- The job: hold a small roller on the side of a gripper's jaw plate, free to turn and unable to come off.
- Datum: the plate's inner face.
- Plate: 5.5 mm thick, with a 3.5 H6 hole, countersunk 0.3 mm deep at the datum face.
- Roller: 6.5 mm outside, 4.6 mm bore, 4.7 mm long.
- The roller runs in a fork 6.55 mm wide, which spans from 0.14 to 5.74 mm off the datum face.
- A second jaw plate slides by, 5.88 mm from the datum face.
- Load: 434 N across the roller, reversing at up to 180 cycles a minute.
- Greased at assembly, then open to dust.
- Yearly need: 3,000.

A 434 N load on a stub held at one end calls for a hard, stiff pin. It is turned from 100Cr6, hardened, and its journal and seat are ground as one profile so that they share an axis.

The journal is 4.57 mm, 0.03 mm under the roller's bore, and 4.9 mm long, which gives the roller 0.2 mm of end play. Its shoulder stops against the plate and sets that play without a gauge.

The seat is 3.523 mm at its upper limit, a press fit, and 5.3 mm long, so it ends inside the plate. Bending is worst at the foot of the hole's countersink, with the roller against the head: 434 x 2.85 / 4.29 mm³ = 288 MPa, low for hardened bearing steel.

The corner between seat and shoulder has a 0.2 mm radius, which the countersink clears. Bending there is 434 x 2.55 / 4.29 = 258 MPa, it reverses with every cycle, and a sharp corner can more than double it. With the radius the peak is about 258 x 1.9 = 490 MPa, against some 700 MPa that hardened bearing steel bears in reversed bending.

A solid head keeps the roller on. At 6 mm across it passes inside the fork, and at 0.8 mm thick it leaves 0.18 mm to the other plate.

The part in FreeCAD (millimetres):

```python
"""Roller axle. The head's underside is at z = 0; the plate's inner face, the brief's datum, is at z = 4.9, and the seat runs on from there into the plate."""

import FreeCAD as App
import Part
from FreeCAD import Vector

RUNNING_PLAY = 0.03
AXLE_SEAT_D, AXLE_PRESS, AXLE_SEAT_L = 3.5, 0.023, 5.3  # H6/r6, with the axle drawn at its upper limit
ROLLER_BORE, AXLE_FREE, AXLE_HEAD_D, AXLE_HEAD_L = 4.6, 4.9, 6, 0.8
SMALL_EDGE = 0.2
TURNED_EDGE = 0.3
AXLE_ROOT_R = 0.2  # between seat and shoulder, clear of the hole's countersink
free = AXLE_FREE
seat = AXLE_SEAT_L
head_d = AXLE_HEAD_D
head_l = AXLE_HEAD_L
seat_r = (AXLE_SEAT_D + AXLE_PRESS) / 2


def circles_at(shape, z):
    return [e for e in shape.Edges if isinstance(e.Curve, Part.Circle) and abs(e.CenterOfMass.z - z) < 1e-4]


axle = Part.makeCylinder(seat_r, free + seat)
axle = axle.makeChamfer(TURNED_EDGE, circles_at(axle, free + seat))
axle = axle.fuse(Part.makeCylinder((ROLLER_BORE - RUNNING_PLAY) / 2, free)).removeSplitter()
root = [e for e in circles_at(axle, free) if abs(e.Curve.Radius - seat_r) < 1e-4]
axle = axle.makeFillet(AXLE_ROOT_R, root)
head = Part.makeCylinder(head_d / 2, head_l, Vector(0, 0, -head_l))
head = head.makeChamfer(SMALL_EDGE, circles_at(head, -head_l))
axle = axle.fuse(head).removeSplitter()

result = axle
Part.show(result)
```
